Floor of a drone's eight-sided hub. Datum: centre, nose to −y; mm.
- Eight arm brackets, 34 wide, at 22.5° + 45° steps: M3 at radii 160 and 189.5, ±12.5 across. A sensor lead may rise into any of them at radius 175.
- Eight side panels at radius 163, from 0°: tabs 17 × 1.5 at ±22.5.
- M3 spacers: radius 158 every 45°; (±120, ±28); (±86, −82).
- M3: legs (±98.5/118.5, ±46/68); battery box (±72.5, −87.5/16/119.5); circuit board (±46, ±46).
- Small screws: camera (±8, −141); antennas (±91, 84/100), lead at y 92; plug holders (±7/45, 134).
- Plugs 26 × 12, tilted 45°, pass at (±26, 145.5).
- 10 mm grommets: (0, −120), (−104, 0), (85, 114).
- Each bracket loads the plate with 0.9 kN in its plane.
- A 50 V board sits 10 above.
- The shop allows no conductive dust. 100 a year.

A live board just above and a ban on conductive dust point to phenolic laminate, routed from 2 mm sheet. Each bracket's 0.9 kN goes through four M3 screws: 900/(4 × 3 × 2) = 38 MPa in bearing, which the sheet can take.

The outline is an octagon with flats 173 mm from the centre. An ear under each bracket runs out to 193.5 mm and is still 37 mm wide at its tip, so it covers the 34 mm bracket. The corners beside the ears are rounded to 15 mm.

Panel slots are 19 × 1.7 mm, which leaves room for the cutter's round ends and 0.2 mm on the tab's thickness. All screw holes are 3.4 mm. The lead windows measure 15 × 14 mm. A 12 mm plug at 45° takes 17 mm of length, plus 2 mm for the sheet's thickness, so its window is 28 × 21 mm. Two 20 × 9 mm slots lie at (±97, −92).

The model, in build123d:

```python
"""Bottom plate."""

import math
from build123d import *

ARM_ANGLES = [22.5 + 45 * k for k in range(8)]
FLAT_ANGLES = [45 * k for k in range(8)]
ARM_Z = 672
HINGE_R = 194
PLATE_T, PANEL_T = 2, 1.5
M3_CLEAR = 3.4
BRACKET_L = 38
BRACKET_LOW = -24
BRACKET_SCREWS = [(x, y) for x in (-34, -4.5) for y in (-12.5, 12.5)]
HUB_FLAT, HUB_EAR, EAR_HALF = 173, 193.5, 18.5
BOTTOM_Z = ARM_Z + BRACKET_LOW - PLATE_T
PANEL_R = 163
TAB_AT = 22.5
TAB_L = 17
STANDOFF_R, INNER_STANDOFF, NOSE_STANDOFF = 158, (120, 28), (86, -82)
STANDOFFS = [(STANDOFF_R * math.cos(math.radians(a)), STANDOFF_R * math.sin(math.radians(a))) for a in FLAT_ANGLES]
STANDOFFS += [(sx * INNER_STANDOFF[0], sy * INNER_STANDOFF[1]) for sx in (1, -1) for sy in (1, -1)]
STANDOFFS += [(sx * NOSE_STANDOFF[0], NOSE_STANDOFF[1]) for sx in (1, -1)]
NOSE_SLOT_AT, NOSE_SLOT = (97, -92), (20, 9)
BOARD_POSTS = [(x, y) for x in (-46, 46) for y in (-46, 46)]
NOSE_HOLE = (0, -120)
STRUT_HOLE = (-104, 0)
PAYLOAD_HOLE = (85, 114)
CABLE_HOLE = 10
SOCKET_MOUTH = (26, 146)
SOCKET_WINDOW, SOCKET_WINDOW_Y, HOLDER_SCREWS = (28, 21, 2), 145.5, [(x, -12) for x in (-19, 19)]
SKID_X = 342
SPLAY = 20.5
STRUT_Y = 57
BUMPER_D = 31
SKID_Z = BUMPER_D / 2
SOCKET_SCREWS = [(x, y) for x in (-8.5, 11.5) for y in (-11, 11)]
LEG_L = (BOTTOM_Z - PLATE_T - SKID_Z) / math.cos(math.radians(SPLAY))
SOCKET_X = SKID_X - LEG_L * math.sin(math.radians(SPLAY))
BOX_W = 154
BOX_L = 216
BOX_Y = 16
POST_W = 6
POST_X, POST_Y = BOX_W / 2 - PANEL_T - POST_W / 2, BOX_L / 2 - PANEL_T - POST_W / 2
BAR_Y = [POST_Y * k / 2 for k in range(-2, 3)]
CAMERA_SCREWS = [(x, -141) for x in (-8, 8)]
WHIP_AT = (91, 92)
WHIP_SCREW_Y = 8


def both(half):
    return (-half, half)


def about_hub(angles, spots):
    """(radius, offset) spots, repeated at each angle."""
    return [(r * math.cos(a) - t * math.sin(a), r * math.sin(a) + t * math.cos(a)) for a in map(math.radians, angles) for r, t in spots]


CORNER_SCREWS = about_hub(ARM_ANGLES, [(HINGE_R + x, y) for x, y in BRACKET_SCREWS])
LEG_SCREWS = [(sx * (SOCKET_X + x), sy * STRUT_Y + y) for sx in (1, -1) for sy in (1, -1) for x, y in SOCKET_SCREWS]
BOX_POSTS = [(x, BOX_Y + y) for y in BAR_Y[::2] for x in both(POST_X)]
FLOOR_HOLES = [NOSE_HOLE, STRUT_HOLE, PAYLOAD_HOLE]
SOCKET_HOLDER_SCREWS = [(mouth + x, SOCKET_MOUTH[1] + y) for mouth in both(SOCKET_MOUTH[0]) for x, y in HOLDER_SCREWS]
WHIP_SCREWS = [(x, WHIP_AT[1] + y) for x in both(WHIP_AT[0]) for y in both(WHIP_SCREW_Y)]


def hub_plate():
    """The outline, with the holes for the brackets and spacers and the slots for the side panels."""
    root = 28
    neck = (HUB_FLAT - root * math.sin(math.pi / 8)) / math.cos(math.pi / 8)
    with BuildSketch() as plate:
        Polygon(*about_hub(ARM_ANGLES, [(neck, -root), (HUB_EAR, -EAR_HALF), (HUB_EAR, EAR_HALF), (neck, root)]), align=None)
        fillet([v for v in plate.vertices() if math.hypot(v.X, v.Y) < HUB_EAR], 15)
        fillet([v for v in plate.vertices() if math.hypot(v.X, v.Y) > HUB_EAR], 2)
        with Locations(*CORNER_SCREWS, *STANDOFFS):
            Circle(M3_CLEAR / 2, mode=Mode.SUBTRACT)
        with PolarLocations(PANEL_R, 8), Locations((0, TAB_AT), (0, -TAB_AT)):
            SlotOverall(TAB_L + 2, PANEL_T + 0.2, rotation=90, mode=Mode.SUBTRACT)
    return plate.sketch


with BuildPart() as p:
    extrude(hub_plate(), PLATE_T)
    with BuildSketch():
        with Locations(*LEG_SCREWS, *BOX_POSTS, *BOARD_POSTS, *CAMERA_SCREWS, *WHIP_SCREWS, *SOCKET_HOLDER_SCREWS):
            Circle(M3_CLEAR / 2)
        with PolarLocations(HINGE_R - BRACKET_L / 2, 8, ARM_ANGLES[0]):
            RectangleRounded(15, 14, 2)
        with Locations(*[(x, SOCKET_WINDOW_Y) for x in both(SOCKET_MOUTH[0])]):
            RectangleRounded(*SOCKET_WINDOW)
        with Locations(*[(x, NOSE_SLOT_AT[1]) for x in both(NOSE_SLOT_AT[0])]):
            SlotOverall(*NOSE_SLOT)
        with Locations(*FLOOR_HOLES):
            Circle(CABLE_HOLE / 2)
        with Locations(*[(x, WHIP_AT[1]) for x in both(WHIP_AT[0])]):
            Circle(2.5)
    extrude(amount=PLATE_T, mode=Mode.SUBTRACT)

result = p.part
```
